Joins a folding arm to two beams of a spraying drone. 8,000 a year; one part serves all four corners, upside down on two.

Datum: the vertical fold axis at mid height, X away from the machine's middle, Y outboard.
- Crossbeam, 30 x 50, outer wall 4: outer face at X 42, end at Y -72.
- Side beam, 30 x 60, outer wall 3, rising 9° forward: outer face at Y -72, end at X -23, middle there 9 low in front, 5 low behind.
- Arm: 50° from X, folds 130° back. Knuckle 57.9 high with shims, 12 mm pin, 14 mm bushes; stops 43.5 out. Rotor: 510 N up, 767 out.
- Latch link: 2 kN along the arm, on an 8 mm pin at (57, -41).
- Hose and leads: from side beam to arm, within ±19 in height.
- Leg flange: 35 below; three M4 screws on radius 27 at 121°, 211° and 301°, round (17, -99) in front, (16, -86) behind.

The rotor's 510 N acts about 687 mm outboard of the crossbeam joint, so that joint takes 350 N m. Screws in clearance holes would slip. Two 8 mm dowels 61 mm apart carry it and the lift, with up to 6.0 kN on one, or 187 MPa on the beam's 4 mm wall, and four M6 screws clamp. The dowel holes are reamed through bracket and beam together.

The shape, with a fork, shelves and two lapping walls, would waste most of a milled block. At 8,000 a year I die-cast it in A380 and machine only the fork, bores and threads. The lap walls are 8 mm thick, and a tongue carries one along the side beam to a second dowel 77 mm away.

The fork opens 58 mm, which leaves the knuckle 0.1 mm of play. Hose and leads pass through a closed window of 21 x 41 mm, so the side wall still carries shear round it. Shelves leave that wall in 11 mm radii to ease the stress. Leg holes are tapped in both faces, for either way up.

The model, in FreeCAD:

```python
"""Corner bracket."""

import math
import FreeCAD as App
import Part
from FreeCAD import Vector

PIVOT_X, PIVOT_Y = 251, 272  # fold axes
LEVEL = {1: 552, -1: 476}  # front and rear arms: folded, one lies over the other
ARM_ANGLE = 50  # from the fore-and-aft line
ARM_OFFSET = 20  # tube axis beside its fold axis
FORK_HALF, FORK_GAP, FORK_CUTTER = 35, 29, 100
FORK_CUTTER_AT = (0, 37.5)
STOP_X = 43.5  # the sleeve butts on the corner here
BUSH_D = 14
BUSH_LENGTH = 8
EAR_HALF = FORK_GAP + BUSH_LENGTH
LATCH_Y = -50
LATCH_PIN_X = 5
PIN_D = 8
ROD_D = 4
LINK_SWING = 40
BEAM_Y = 200
BEAM_END = 228
CROSS_X = 293
LAP = 8  # the corner's walls that the beams are screwed to
BEAM_BOLTS = [(152, 0), (166, 0), (218, -12), (218, 12)]
CROSS_BOLTS = [(y, z) for y in (150, 190) for z in (-14, 14)]  # clear of the inner pin, where the beam is bent most
SHEAR_PIN, BEAM_PINS, CROSS_PINS = (8, 12), [(141, 0), (218, 0)], [(129, 0), (190, 0)]
LEG_RAKE, LEG_SPLAY = 16.5, 10
RAKE, SPLAY = math.tan(math.radians(LEG_RAKE)), math.tan(math.radians(LEG_SPLAY))
LEG_TOP = {1: (268, 173), -1: (267, 173 + (LEVEL[1] - LEVEL[-1]) * SPLAY)}
LEG_HEADING = math.degrees(math.atan2(SPLAY, RAKE))
SOCKET_BOLT_R = 27
PITCH = {4: 0.7, 6: 1}
ALONG_X = App.Placement(Vector(), App.Rotation(Vector(1, 1, 1), 120))  # sketches in y and z
ALONG_Y = App.Placement(Vector(), App.Rotation(Vector(1, 0, 0), 90))  # sketches in x and z; its normal is -y


def tan(degrees):
    return math.tan(math.radians(degrees))


def polar(r, degrees):
    return r * math.cos(math.radians(degrees)), r * math.sin(math.radians(degrees))


def rect(x0, x1, y0, y1, r=0):
    return [(x0, y0, r), (x1, y0, r), (x1, y1, r), (x0, y1, r)]


def both_sides(half):
    """An outline that is symmetric about the x axis, from its upper half."""
    return [*half, *((p[0], -p[1], *p[2:]) for p in reversed(half) if p[1])]


def outline(points, height=0, inset=0):
    """A wire through corners (x, y) or (x, y, radius) at a height, drawn in by inset."""
    if sum(a[0] * b[1] - b[0] * a[1] for a, b in zip(points, [*points[1:], points[0]])) < 0:
        points = points[::-1]
    corners, edges, ends = [Vector(p[0], p[1], height) for p in points], [], []
    for k, corner in enumerate(corners):
        come = (corner - corners[k - 1]).normalize()
        go = (corners[(k + 1) % len(corners)] - corner).normalize()
        turn = math.atan2(come.cross(go).z, come.dot(go))
        corner = corner + Vector(0, 0, 1).cross(come + go).normalize() * (inset / math.cos(turn / 2))
        r = points[k][2] if len(points[k]) > 2 else 0
        r = r and r - math.copysign(1, turn) * inset
        reach = r * abs(math.tan(turn / 2))
        middle = corner + (go - come).normalize() * (r / math.cos(turn / 2) - r)
        ends.append((corner - come * reach, middle, corner + go * reach))
    for (_, _, last), (first, middle, second) in zip([ends[-1], *ends], ends):
        if (first - last).Length > 1e-5:
            edges.append(Part.LineSegment(last, first).toShape())
        if (second - first).Length > 1e-5:
            edges.append(Part.Arc(first, middle, second).toShape())
    return Part.Wire(edges)


def prism(points, start, end, draft=0, on=App.Placement()):
    """An outline extruded from start to end along a plane's normal; draft narrows it toward the end."""
    if draft:
        inset = abs(end - start) * tan(draft)
        solid = Part.makeLoft([outline(points, start), outline(points, end, inset)], True, True)
    else:
        solid = Part.Face(outline(points, start)).extrude(Vector(0, 0, end - start))
    return solid.transformed(on.toMatrix())


def bore(at, along, d, depth, lead=1.5):
    return Part.makeCylinder(d / 2, depth + lead, at - along * lead, along)


def hole(at, along, d, depth, sink=0):
    """A drilled hole. sink: a countersink's diameter."""
    at, along = Vector(*at), Vector(*along).normalize()
    tool = bore(at, along, d, depth).fuse(Part.makeCone(d / 2, 0, d / 2 / tan(59), at + along * depth, along))
    if sink:
        tool = tool.fuse(Part.makeCone(sink / 2, 0, sink / 2, at, along))
    return tool


def tapped(at, along, size, depth):
    drilled = hole(at, along, size - PITCH[size], depth + 3 * PITCH[size])
    return drilled.fuse(bore(Vector(*at), Vector(*along).normalize(), size, depth))


DOWN = (0, 0, -1)
IN_CORNER = App.Placement(Vector(PIVOT_X, PIVOT_Y, 0), App.Rotation(Vector(0, 0, 1), ARM_ANGLE)).inverse()  # the airframe's plan, seen from a corner
INTO_BEAM = IN_CORNER.Rotation.multVec(Vector(0, -1, 0))
INTO_CROSS = IN_CORNER.Rotation.multVec(Vector(-1, 0, 0))


def plan(x, y, *radius):
    """A point of the airframe's plan in the corner bracket's own axes."""
    p = IN_CORNER.multVec(Vector(x, y, 0))
    return (p.x, p.y, *radius)


def pin_hole(at, along, wall):
    """Drilled and reamed through bracket and beam in one pass, once the two are screwed together in the frame jig."""
    return hole(at, along, SHEAR_PIN[0], wall + 2)


def socket_bolts(end):
    x, y = LEG_TOP[end]
    return [(x + dx, y + dy) for dx, dy in (polar(SOCKET_BOLT_R, LEG_HEADING + a) for a in (90, 180, 270))]


LAP_START, LAP_END, LAP_INNER = 184, 232, 120
TONGUE_ROOT, TONGUE_R, COVE = 19, 8, 2  # the tongue's half height and radius at its root; the radius between side wall and plates
SHELF_R, SHELF_HAUNCH = 11, [(-70, 30), (-20, 25)]  # the shelves leave the side wall in a radius, and thicken toward it
CABLE_WINDOW, WINDOW_WALL = (236, 257, 20.5, 9), 4.5  # from, to, half height, corner; the side wall goes on round it, thinner, to the fork's back
LAP_TIP = [plan(CROSS_X + LAP, LAP_INNER + 2.5), plan(CROSS_X + LAP - 2.5 * tan(90 - ARM_ANGLE), LAP_INNER)]  # a land for the gate
FORK_EDGE = [plan(LAP_START, BEAM_Y + LAP), plan(214, 258, 30), (-4, 26, 20), (30, 24, 12), (STOP_X, 0, 10)]
PIVOT_HOLE = hole((0, 0, EAR_HALF), DOWN, BUSH_D, 2 * EAR_HALF + 2, sink=BUSH_D + 1)
LINK_HOLE = hole((LATCH_PIN_X, LATCH_Y - ARM_OFFSET, 12), DOWN, PIN_D, 26)
CORNER_HOLES = [
    *(tapped((*plan(x, BEAM_Y + LAP), z), INTO_BEAM, 6, LAP + 2.5) for x, z in BEAM_BOLTS),
    *(tapped((*plan(CROSS_X + LAP, y), z), INTO_CROSS, 6, LAP + 2.5) for y, z in CROSS_BOLTS),
    *(tapped((*plan(x, y), s * FORK_HALF), (0, 0, -s), 4, 10) for s in (1, -1) for end in (1, -1) for x, y in socket_bolts(end))]
CORNER_PINS = [
    *(pin_hole((*plan(x, BEAM_Y + LAP), z), INTO_BEAM, LAP) for x, z in BEAM_PINS),
    *(pin_hole((*plan(CROSS_X + LAP, y), z), INTO_CROSS, LAP) for y, z in CROSS_PINS)]
FORK = [*FORK_EDGE, (STOP_X, -55), (-45, -55), (-45, -57.6), plan(261, BEAM_Y + 1), plan(258, BEAM_Y), plan(LAP_START, BEAM_Y)]
SHELF = [plan(LAP_END, 164, 20), plan(LAP_END + SHELF_R, BEAM_Y, SHELF_R), plan(BEAM_END - 2, BEAM_Y), plan(BEAM_END - 2, BEAM_Y + LAP / 2), (-45, -55), (-2.5, -55), (-2.5, -78),
         plan(296, 204), plan(296, LAP_INNER), plan(250, LAP_INNER, 10), plan(LAP_END, 140, 10)]


def tongue():
    """Carries the side wall on along the beam, to the far screws and pin."""
    half = [(132, 8), (LAP_START, TONGUE_ROOT, TONGUE_R), (LAP_START, 27), (LAP_START + 1, 27)]
    return prism(both_sides(half), -BEAM_Y, -BEAM_Y - LAP, on=IN_CORNER * ALONG_Y)


def coved(room, points):
    """As much of a room between the plates as lies within an outline of the plan, rounded along the side wall."""
    room = room.common(prism(points, -FORK_HALF, FORK_HALF, on=IN_CORNER))
    feet = [Part.Vertex(Vector(*plan(CABLE_WINDOW[0], BEAM_Y), s * FORK_GAP)) for s in (1, -1)]
    return room.makeFillet(COVE, [min(room.Edges, key=lambda e: e.distToShape(foot)[0]) for foot in feet])


def cable_window():
    """For the arm's leads and hose; it widens toward the fork, whose core forms it."""
    start, end, half, r = CABLE_WINDOW
    mouths = [outline(rect(start, end + run / tan(ARM_ANGLE - 2), -half - run * tan(2), half + run * tan(2), r), -BEAM_Y - run)
              for run in (-1, WINDOW_WALL + 1)]
    return Part.makeLoft(mouths, True, True).transformed((IN_CORNER * ALONG_Y).toMatrix())


def corner_casting():
    """A fork for the arm and two walls for the beams. X runs along the arm; turned over, it serves the other side."""
    wall = [(-45, -52), (STOP_X, -53.2), (STOP_X, -57.6), (-0.5, -58.4), (-0.5, -80), plan(CROSS_X + LAP, 205), *LAP_TIP,
            plan(CROSS_X, LAP_INNER), plan(CROSS_X, 203), (-4.5, -76), (-4.5, -58.6), (-45, -57.6)]
    bridge = LATCH_PIN_X + 7 / tan(LINK_SWING) - ROD_D / 2 / math.sin(math.radians(LINK_SWING))
    fork_room = prism(rect(-90, 90, -28.9, 28.9), 50, -130, 0.7, ALONG_X)
    shelf_room = prism(both_sides([(-170, 30), *SHELF_HAUNCH]), -150, 5, 0.7, ALONG_X)
    beam_room = shelf_room.common(prism(rect(-170, -52, -FORK_HALF, FORK_HALF), -150, 5, 0.7, ALONG_X))  # the cove ends short of the crossbeam
    outside = [(0, BEAM_Y + LAP), (225, BEAM_Y + LAP, 10), (235, BEAM_Y + WINDOW_WALL, 10), (400, BEAM_Y + WINDOW_WALL), (400, 400), (0, 400)]
    corner = prism(FORK, -FORK_HALF, FORK_HALF).cut(coved(fork_room, outside))
    shelves = prism(SHELF, -FORK_HALF, FORK_HALF).cut(coved(shelf_room, rect(0, 400, 0, BEAM_Y))).cut(beam_room)
    corner = corner.fuse(shelves).removeSplitter()
    corner = corner.cut(cable_window())
    corner = corner.fuse(prism(wall, -FORK_HALF, FORK_HALF)).removeSplitter()
    corner = corner.fuse(tongue()).removeSplitter()
    for s in (1, -1):
        boss = Part.makeCone(15, 15 - (EAR_HALF - FORK_HALF) * tan(25), EAR_HALF - FORK_HALF, Vector(0, 0, s * FORK_HALF), Vector(0, 0, s))
        corner = corner.fuse(boss).removeSplitter()  # for the bushes
    ears = prism(rect(-80, -56, -11.8, 11.8, 1.5), -1, STOP_X - 0.5, 1, ALONG_X)
    link_slot = prism([(0, -58.6), (0, -76.6), (bridge, -77), (bridge, -90), (50, -90), (50, -57.8)], -6, 6)
    link_slot = link_slot.common(prism(rect(-95, -50, -5.1, 5.1), 50, -5, 0.8, ALONG_X))
    return corner.fuse(ears.cut(link_slot)).removeSplitter()  # the link swings out until it meets the bridge between the ears


corner = corner_casting()
corner = corner.cut(Part.makeCylinder(FORK_CUTTER / 2, 2 * FORK_GAP, Vector(*FORK_CUTTER_AT, -FORK_GAP)))  # the shims' seats
for tool in [PIVOT_HOLE, LINK_HOLE, *CORNER_HOLES, *CORNER_PINS]:
    corner = corner.cut(tool)

result = corner.removeSplitter()
Part.show(result)
```
